- This post carries a small work table and sets its height by sliding in a clamp.
- Clamp: a slit collar, 30 mm thick, bored 50 mm, drawn shut by one screw. The post must slide freely when it is slack.
- Height range wanted: at least 110 mm.
- On top: a 20 mm plate, held by three M8 x 35 screws on a 28 mm circle.
- The post must not come out of the collar when someone lifts the table. A 6 x 20 mm pin is at hand for that.
- Under the collar, a fixed bracket edge, 70 mm wide, stands 32 mm behind the post's axis.
- Load: 200 N from a hand, 282 mm off the axis.
- Oily hands, frequent resetting, no play or rust in the fit.
- One a machine, 150 a year.

The fit decides this part. It is C45, turned from both ends, ground centreless and chromed, so it slides and doesn't rust. At 49.96 mm it has 0.04 mm of play in the collar.

The length is a sum: 30 mm of collar, 119 mm of travel and 9 mm for the pin make 158 mm. The pin's hole is 6 mm above the lower end. The pin sits 14 mm deep and stands out 6 mm, so it meets the collar from below. It points 45° away from the bracket: straight at it, only 1 mm would be left.

Three M8 threads, 18 mm deep, take the 15 mm of screw that comes through the plate. The hand's 56 N m bends the post with only 5 MPa. About its rim it pulls with 56 / 0.025 = 2.2 kN, shared by the three screws.

The model, in CadQuery:

```python
"""Table post."""

import cadquery as cq

PITCH = {3: 0.5, 4: 0.7, 5: 0.8, 6: 1, 8: 1.25, 10: 1.5, 12: 1.75, 16: 2, 20: 2.5}
DOWEL_HOLE = 5.98

POST_D = 50
POST_Z = (920, 1078)
POST_BOLTS = 28
STOP_PIN, STOP_PIN_Z, STOP_PIN_OUT, STOP_PIN_TURN = 20, 6, 6, 45  # keeps the post in its collar


def tapped(body, top, across, size, deep):
    """Blind threads, drilled three pitches deeper."""
    drill = round(size - PITCH[size] + 0.001, 1)
    for diameter, depth in ((size, deep), (drill, deep + 3 * PITCH[size])):
        tools = (
            cq.Workplane("XY", origin=(0, 0, top))
            .polarArray(across / 2, 90, 360, 3)
            .circle(diameter / 2)
            .extrude(-depth)
        )
        body = body.cut(tools)
    return body


def make_table_post():
    radius, long = POST_D / 2 - 0.02, POST_Z[1] - POST_Z[0]
    post = cq.Workplane("XY").circle(radius).extrude(long).edges("%CIRCLE").chamfer(1)
    post = tapped(post, long, POST_BOLTS, 8, 18)
    stop_pin_hole = (
        cq.Workplane("YZ", origin=(POST_D / 2, 0, STOP_PIN_Z))
        .circle(DOWEL_HOLE / 2)
        .extrude(-(STOP_PIN - STOP_PIN_OUT + 1))
        .rotate((0, 0, 0), (0, 0, 1), STOP_PIN_TURN)
    )
    return post.cut(stop_pin_hole)


result = make_table_post()
```
